A 50 kg kiosk robot stands on this base. x is from the middle plane, y backward; the cabinet ends at y = 400, and the centre of mass is near y = 200.

- Four M6 bolts join it to the cabinet's floor at (±282, 110) and (±282, 365).
- Levelling feet with M6 studs and 36 mm pads: the floor has holes for their studs at (±70, −32) and (±288, 28). Two more go at the rear.
- The site is drilled for M10 anchors at (±276, 70) and (±276, 430). Each passes a hollow M16 x 1.5 levelling screw and may pull 625 N.
- Unanchored, it must bear 80 N backward at 1.5 m height.
- An M4 earth screw goes at (−280, 160).
- In front it stays inside a radius of 739 mm about (0, 675). Behind, it may reach y = 560.
- The hall floor is mopped. Two a year.

Backward tipping sets the length. With the rear feet under the cabinet, at y = 382, the robot would bear only 490 N x 0.182 / 1.5 = 59 N. At y = 492 it bears 95 N, so the frame has a tail to y = 510.

It is laser-cut from 6 mm steel, which is thick enough to tap for feet, levelling screws and earth, so nothing is welded on. Black paint protects it from mopping; threads and earth point are masked.

A full plate would be needlessly heavy. What remains is two skids 40 mm wide, a 26 mm bow under the front and a 32 mm bar across the tail. When it is about to tip, each rear foot carries 245 N, 92 mm behind the cabinet: 22.5 N·m over 40 x 6² / 6 = 240 mm³ is 94 MPa, well below the steel's 235 MPa. Anchored, the skids bear more: a rear anchor's 625 N pulls 65 mm behind the bolts at y = 365. That is 40.6 N·m over (40 − 6.6) x 6² / 6 = 200 mm³ at the bolt's hole, or 203 MPa. It holds, but with little to spare, so the skids must not be made thinner or narrower.

Round pads widen the frame at the anchors and the front feet, where the holes lie near its inner edge.

The model, in build123d:

```python
"""Base plate."""

import math
from build123d import *

BOW_R = 745
BOW_Y = 675
HALF_W = 310
SIDE_T = 12
HOUSING = 4
PLY_T = 3  # a bowed front is a backing and a face ply, glued together on a form, so that it keeps its bow
FRONT_T = 2 * PLY_T
GLUE = 0.2  # glue line
INNER_W = HALF_W - SIDE_T
BASE_T, BASE_HALF, BASE_TAIL, BASE_SKID, BASE_BOW, BASE_BAR = 6, 306, 510, 40, 26, 32
FEET = [(s * x, y) for s in (-1, 1) for x, y in ((70, -32), (288, 28), (288, 492))]
BASE_BOLTS = [(s * 282, y) for s in (-1, 1) for y in (110, 365)]
ANCHORS = [(s * 276, y) for s in (-1, 1) for y in (70, 430)]
ANCHOR_PAD = 40
JACK_D = 16
EARTH_AT = (-280, 160)
SUB = Mode.SUBTRACT
STAND = (Align.CENTER, Align.CENTER, Align.MIN)


def boss(d, z0, z1, at=(Location(),), mode=Mode.ADD):
    """A cylinder from z0 to z1 along the z of each place."""
    with Locations(*[place * Pos(0, 0, min(z0, z1)) for place in at]):
        Cylinder(d / 2, abs(z1 - z0), align=STAND, mode=mode)


def bore(d, z0, z1, at=(Location(),)):
    boss(d, z0, z1, at, SUB)


def raise_up(sketch, z0, z1, at=Location(), mode=Mode.ADD):
    extrude((at * Pos(0, 0, z0) * sketch).faces(), z1 - z0, dir=Plane(at).z_dir, mode=mode)


RIB_R = BOW_R - FRONT_T - GLUE
RIB_HALF = INNER_W + HOUSING


def rib_outline(r, axis_y, back, half=RIB_HALF, windows=()):
    """A board with a bowed front edge; windows are (x, y, width, depth)."""
    corner = axis_y - math.sqrt(r * r - half * half)
    with BuildSketch() as outline:
        with BuildLine():
            ThreePointArc((-half, corner), (0, axis_y - r), (half, corner))
            Polyline((half, corner), (half, back), (-half, back), (-half, corner))
        make_face()
        for x, y, w, d in windows:
            with Locations((x, y)):
                RectangleRounded(w, d, 12, mode=SUB)
    return outline.sketch


def board(outline, t, holes=()):
    """A flat plate with its underside on z = 0; holes are (d, x, y)."""
    with BuildPart() as part:
        raise_up(outline, 0, t)
        for d in {h[0] for h in holes}:
            bore(d, 0, t, [Pos(x, y) for size, x, y in holes if size == d])
    return part.part


def base_plate_plan():
    """Two skids, a bow under the front and a bar across the tail."""
    r = RIB_R - 4
    with BuildSketch() as frame:
        add(rib_outline(r, BOW_Y, BASE_TAIL, BASE_HALF))
        fillet(frame.vertices(), 16)
        with BuildSketch(mode=SUB) as window:
            add(rib_outline(r - BASE_BOW, BOW_Y, BASE_TAIL - BASE_BAR, BASE_HALF - BASE_SKID))
            fillet(window.vertices(), 60)
        with Locations(*[p for p in FEET if abs(p[0]) < BASE_HALF / 2]):
            Circle(14)
        with Locations(*ANCHORS):
            Circle(ANCHOR_PAD / 2)
    return frame.sketch, BASE_T, [(6.6, *p) for p in BASE_BOLTS]


outline, t, holes = base_plate_plan()

result = board(outline, t, holes + [(6, *p) for p in FEET] + [(JACK_D, *p) for p in ANCHORS] + [(4, *EARTH_AT)])
```
